A motorised rotary platform for vacuum chambers has a small wiring box behind its stepper motor. We need the cover that closes the box's open end and keeps fingers and dirt off the 48 V wiring.

Measure from the centre of the opening. The box is anodised black, 66 mm across and 73 mm high outside, with 1 mm corner radii. Its flat rim is 3 mm wide, more round the threads. Four M3 threads, 8 mm deep, open in the rim's plane at 29.5 mm to either side and 14 mm above and below centre. Wire loops lie a few millimetres behind that plane, so nothing may reach inside.

The cover stands upright in dry laboratory air and is never baked. Someone may lean on its middle with 200 N. Service staff remove it with a hex key and a small flat blade. We build 60 platforms a year, with one cover each.

Only a flat plate is needed: the rim is flat, and nothing may reach into the box. Laser cutting makes the outline, holes and notches in one go, without tooling, which suits 60 a year. The sheet is 5052-H32 aluminium, tumbled to take off the burrs and anodised black to match the box.

The thickness is 2 mm. Taken as a strip across the 60 mm opening, the plate sees 200 × 60 / 4 = 3,000 N mm under a leaning hand. Over a section of 73 × 2² / 6 = 49 mm³ that is about 62 MPa, well below this alloy's yield.

The outline repeats the box's 66 × 73 mm and its 1 mm corners, so no edge stands out to catch a sleeve. That also leaves nothing to grip, so each long side has a notch 4 mm wide for a blade. The notches are 3 mm deep, as wide as the rim, so they stop at the box's inner edge.

The four 3.4 mm holes give the M3 screws 0.4 mm of play for errors in hole position.

The model, in build123d:

```python
"""Box lid."""

from collections import namedtuple
from build123d import *

Screw = namedtuple("Screw", "d length tapped", defaults=[None])  # thread diameter, length, depth of the thread in a blind hole
LID_SCREW = Screw(3, 8, 8)
CLEAR = {2: 2.4, 2.5: 2.9, 3: 3.4, 4: 4.5, 8: 8.4}
BOX_W = 66
BOX_TALL = 73
BOX_CORNER = 1
LID_T, LID_NOTCH_W, LID_NOTCH_DEEP, LID_NOTCH_UP = 2, 4, 3, 20.5
LID_SCREW_ACROSS, LID_SCREW_UP = 59, 28


def corners(across, up):
    return [Location((x * across / 2, y * up / 2)) for y in (-1, 1) for x in (-1, 1)]


with BuildPart() as lid:
    with BuildSketch():
        RectangleRounded(BOX_W, BOX_TALL, BOX_CORNER)
        with Locations((-BOX_W / 2, LID_NOTCH_UP), (BOX_W / 2, LID_NOTCH_UP)):  # pry notches
            RectangleRounded(2 * LID_NOTCH_DEEP, LID_NOTCH_W, BOX_CORNER, mode=Mode.SUBTRACT)
    extrude(amount=LID_T)
    with Locations(*corners(LID_SCREW_ACROSS, LID_SCREW_UP)):
        Hole(CLEAR[LID_SCREW.d] / 2)

result = lid.part
```
